A robot's wrist hangs on two stub pins, each in a 32010 tapered roller bearing. How far the pins go in decides the bearings' preload, and the castings' tolerances add up to about ±0.4 mm at each pin. Something must make up the difference between each pin's flange and the wrist.

- Pin flange: 120 across, with six M8 screws on a 98 circle.
- Pin shank: 60 across where it passes through.
- Nominal gap between flange and wrist: 1.5 mm.
- Wanted: 0.03 mm of preload, set once at assembly from a measurement.
- It must carry the screws' full clamping force without settling.
- Two per robot, 400 a year.

A solid steel washer, ground to measure, settles less than a stack of foils and can't be put together wrongly. Both pins are pushed in until the bearings have just lost their play, and the two gaps are measured. One washer is ground to its gap and the other 0.03 thinner than its own, which gives the pair of bearings its preload. It is laser-cut from DC01 sheet and ground flat. The nominal thickness is 1.5; 2.5 mm stock leaves enough to finish anywhere from 1.1 to 1.9. Sheet of 2 mm may come 0.1 thin, with nothing left to grind at 1.9.

The outline is the flange's own 120, so the whole face is clamped and the pin can't tilt. The bore is 60.6: the shank passes with 0.3 all round, and centring stays with the pin's seat. Six holes of 9 on the 98 circle clear the M8 screws. Since the load is plain compression, soft steel is enough, and it grinds easily in the fitting shop.

The part in build123d (millimetres):

```python
"""Wrist shim."""

import math
from typing import NamedTuple
from build123d import *

LEAD_IN = 1
SEAL_LEAD = (2, 30)              # depth and angle of the lead-in that a seal enters its bore by
SHIM = 1.5                       # under a pivot pin's flange; ground to 1.1 to 1.9, as measured, for 0.03 of preload in the tapered bearings
HEADROOM = 12                    # a milled face is cleared so far above itself
PITCH = {3: 0.5, 4: 0.7, 5: 0.8, 6: 1, 8: 1.25, 10: 1.5, 12: 1.75, 16: 2, 20: 2.5, 24: 3}
TAP_DRILL = {3: 2.5, 4: 3.3, 5: 4.2, 6: 5, 8: 6.8, 10: 8.5, 12: 10.2, 16: 14, 20: 17.5, 24: 21}
CLEARANCE = {3: 3.4, 4: 4.5, 5: 5.5, 6: 6.6, 8: 9, 10: 11, 12: 13.5, 16: 17.5, 20: 23}


def polar(radius, angle):
    return (radius * math.cos(math.radians(angle)), radius * math.sin(math.radians(angle)))


def bolt_circle(diameter, count, start=0):
    return [polar(diameter / 2, start + 360 * k / count) for k in range(count)]


def corners(*points):
    """The circles that round a polygon's corners (x, y, radius), taken anticlockwise."""
    circles = []
    for before, (x, y, r), after in zip(points[-1:] + points[:-1], points, points[1:] + points[:1]):
        a, b = (Vector(p[0] - x, p[1] - y).normalized() for p in (before, after))
        centre = Vector(x, y) + (a + b).normalized() * (r / math.sin(math.radians(a.get_angle(b)) / 2))
        circles.append((centre.X, centre.Y, math.copysign(r, b.cross(a).Z)))
    return circles


def oblong(x0, y0, x1, y1, r):
    return corners((x0, y0, r), (x1, y0, r), (x1, y1, r), (x0, y1, r))


def tangent(a, b):
    """The angle of the outward normal where a belt runs from circle a to circle b."""
    dx, dy = b[0] - a[0], b[1] - a[1]
    return math.degrees(math.atan2(dy, dx) - math.acos((a[2] - b[2]) / math.hypot(dx, dy)))


def belt(circles, inset=0):
    """The face inside a belt that runs anticlockwise round circles (x, y, r); it runs against those whose r is negative."""
    if len(circles) == 1:
        return Face(Wire.make_circle(circles[0][2] - inset, Plane(Vector(circles[0][:2]))))
    normals = [tangent(a, b) for a, b in zip(circles, circles[1:] + circles[:1])]
    circles, edges = [(Vector(x, y), r - inset) for x, y, r in circles], []
    for k, (centre, r) in enumerate(circles):
        sweep = (normals[k] - normals[k - 1]) % 360 - (360 if r < 0 else 0)
        arc = [centre + Vector(polar(r, normals[k - 1] + sweep * f)) for f in (0, 0.5, 1)]
        following, radius = circles[(k + 1) % len(circles)]
        edges += [Edge.make_three_point_arc(*arc), Edge.make_line(arc[2], following + Vector(polar(radius, normals[k])))]
    return Face(Wire(edges))


def disc(d, x=0, y=0):
    return [(x, y, d / 2)]


def prism(circles, on, length, inset=0):
    """An outline on a plane, drawn straight through that length."""
    return Solid.extrude(on * belt(circles, inset), on.z_dir * length)


class Seat(NamedTuple):
    """A milled face of diameter pad on a plane, and the bores (diameter, depth) under it. leads: the inner bores that have a lead-in of their own."""
    name: str
    plane: Plane
    pad: float
    bores: tuple = ()
    leads: tuple = ()


class Flat(NamedTuple):
    """A milled rectangular face; sunk: it is the floor of a slot so deep."""
    name: str
    plane: Plane
    length: float
    width: float
    sunk: float = 0


class Groove(NamedTuple):
    """A ring groove in a milled face."""
    name: str
    plane: Plane
    inside: float
    width: float
    depth: float


class Slot(NamedTuple):
    """A milled slot under a plane, round the circles at its two ends."""
    name: str
    plane: Plane
    ends: list
    depth: float


def tap_drill(holes):
    return holes.d - holes.pitch if holes.pitch else TAP_DRILL[holes.d]


def drilled_depth(holes):
    return holes.drilled or holes.depth + (math.ceil(2 * PITCH[holes.d]) if holes.kind == "tap" else 0)


def revolved(points):
    """A solid of revolution about Z from (radius, z) points."""
    points = [p for p, q in zip(points, points[1:] + points[:1]) if p != q]
    return Solid.revolve(Face(Wire.make_polygon([(r, 0, z) for r, z in points])), 360, Axis.Z)


def machine(*features):
    """Cuts seats, flats, grooves, slots and holes from the part being built, in the order given."""
    for feature in features:
        if isinstance(feature, Flat):
            cutters = [prism(oblong(-feature.length / 2, -feature.width / 2, feature.length / 2, feature.width / 2, 10), feature.plane, HEADROOM + feature.sunk)]
        elif isinstance(feature, Groove):
            r, outer = feature.inside / 2, feature.inside / 2 + feature.width
            cutters = [feature.plane * revolved([(r, 1), (r, -feature.depth), (outer, -feature.depth), (outer, 1)])]
        elif isinstance(feature, Slot):
            cutters = [prism(feature.ends, feature.plane.offset(-feature.depth), feature.depth + 1)]
        elif isinstance(feature, Seat):
            points, z = [(0, HEADROOM), (feature.pad / 2, HEADROOM), (feature.pad / 2, 0)], 0
            for d, depth in feature.bores:
                lead, angle = (LEAD_IN, 45) if z == 0 else SEAL_LEAD if d in feature.leads else (0, 0)
                points += [(d / 2 + lead * math.tan(math.radians(angle)), -z), (d / 2, -z - lead), (d / 2, -depth)]
                z = depth
            cutters = [feature.plane * revolved(points + [(0, -z)])]
        else:
            r, depth = feature.d / 2, feature.depth
            head, sunk = (feature.head[0] / 2, feature.head[1]) if feature.head else (r, 0)
            points = [(0, HEADROOM), (head, HEADROOM), (head, -sunk), (r, -sunk), (r, -depth)] if feature.head else [(0, HEADROOM), (r, HEADROOM), (r, -depth)]
            if feature.kind == "tap":
                points += [(tap_drill(feature) / 2, -depth), (tap_drill(feature) / 2, -drilled_depth(feature))]
            hole = revolved(points + [(0, points[-1][1] - (feature.kind == "ream") * r / math.tan(math.radians(59)))])
            cutters = [at * hole for at in feature.places()]
        add(cutters, mode=Mode.SUBTRACT, clean=False)


PIVOT_SEAL = (60, 80, 8)
PIVOT_PIN_BOLTS = bolt_circle(98, 6, 30)
WRIST_SHIM = (disc(120), [disc(PIVOT_SEAL[0] + 0.6), *[disc(CLEARANCE[8], *spot) for spot in PIVOT_PIN_BOLTS]])      # outline and openings


def sheet_piece(outline, thickness, openings, *holes):
    with BuildPart() as sheet:
        with BuildSketch():
            add(belt(outline))
            add([belt(opening) for opening in openings], mode=Mode.SUBTRACT)
        extrude(amount=thickness)
        machine(*holes)
    return sheet.part


result = sheet_piece(WRIST_SHIM[0], SHIM, WRIST_SHIM[1])
```
